Design the longer rear half shaft of a radio-controlled crawler, which links an off-centre axle drive to one wheel. Positions are from mid-vehicle, positive toward that wheel. The drive has a hexagonal bore 4.2 mm across flats, centred at -29.5 mm and open at -16.5 mm; the opposite half shaft takes the far side of the centre. The shaft then passes through a tube of 5.6 mm bore. A 5 x 10 x 4 mm bearing ends at 86 mm and a 5 x 11 x 4 mm bearing sits from 117 to 121 mm; between them the bore is over 11 mm. A 2 mm cross pin at 124 mm drives the wheel hexagon, which ends at 128 mm, and an M4 flange nut seats at 131 mm and is 4.6 mm high. A jammed wheel twists the shaft with 5.4 N m, and nothing else holds it endways. 400 a year.

Torque of 5.4 N m has to pass through a hexagon that fits a 4.2 mm bore, and that sets the steel. At 4.1 mm across flats the shear stress is 5.3 × 5,400 / 4.1³ = about 415 MPa. Tempered 42CrMo4 yields at about 520 MPa in shear. It is 12.5 mm long and stops 1 mm short of the drive's centre.

The shaft is turned from bar, 166 mm long and mostly 5 mm in diameter, which leaves 0.3 mm all round inside the tube. At full torque it winds up about 8° and springs back.

To hold it endways, a 6 mm collar fills the space between the two bearings with 0.1 mm of float at each end. This needs no retaining-ring grooves, which would weaken a 5 mm shaft.

A 2.05 mm cross hole takes the wheel's drive pin, and the end carries an M4 thread with a relief groove.

CAD program (FreeCAD, mm):

```python
"""Rear long shaft."""

import math

import FreeCAD as App
import Part
from FreeCAD import Vector

X = Vector(1, 0, 0)
PIN_SLIP = 2.05
AXLE_D = 5
END_FLOAT = 0.1  # between a shaft's shoulder and its bearing
SPOOL_HEX = 4.2
B_5X11 = (5, 11, 4)
DIFF_X = 29.5
TUBE_END_X = 86
SHAFT_COLLAR_D = 6
KINGPIN_X = 99
KNUCKLE_L = 22
HEX_L = 7
HEX_PIN = 3
AXLE_END_X = 137.5
HEX_X = KINGPIN_X + KNUCKLE_L
SHAFT_COLLAR_X = (TUBE_END_X + END_FLOAT, HEX_X - B_5X11[2] - END_FLOAT)


def hexagon(z, flats):
    radius = flats / 2 / math.cos(math.radians(30))
    points = [
        Vector(radius * math.cos(math.radians(60 * i)), radius * math.sin(math.radians(60 * i)), z)
        for i in range(6)
    ]
    return Part.Face(Part.makePolygon(points + points[:1]))


def turn(profile):
    """Revolves (radius, z) corners about the z axis."""
    points = [Vector(radius, 0, z) for radius, z in profile]
    face = Part.Face(Part.makePolygon(points + points[:1]))
    return face.revolve(Vector(0, 0, 0), Vector(0, 0, 1), 360)


HALF_SHAFT_GAP, HALF_SHAFT_HEX = 1, 12.5


def axle_tip(shoulder, end):
    """The profile of an axle's M4 end, with its thread relief."""
    return [(AXLE_D / 2, shoulder), (1.5, shoulder), (1.5, shoulder + 1.2), (2, shoulder + 1.2), (2, end - 0.5), (1.5, end), (0, end)]


side = -1

r, start = AXLE_D / 2, side * DIFF_X + HALF_SHAFT_GAP
shoulder = start + HALF_SHAFT_HEX

# the collar lies between the two bearings, and locates the shaft both ways
collar, (inner, outer) = SHAFT_COLLAR_D / 2, SHAFT_COLLAR_X
shaft = turn([(0, shoulder), (r, shoulder), (r, inner), (collar, inner), (collar, outer), (r, outer), *axle_tip(HEX_X + HEX_L - 0.3, AXLE_END_X)])
shaft = shaft.cut(Part.makeCylinder(PIN_SLIP / 2, AXLE_D + 2, Vector(-r - 1, 0, HEX_X + HEX_PIN), X))
shaft = shaft.fuse(hexagon(start, SPOOL_HEX - 0.1).extrude(Vector(0, 0, HALF_SHAFT_HEX)))

result = shaft.removeSplitter()
Part.show(result)
```
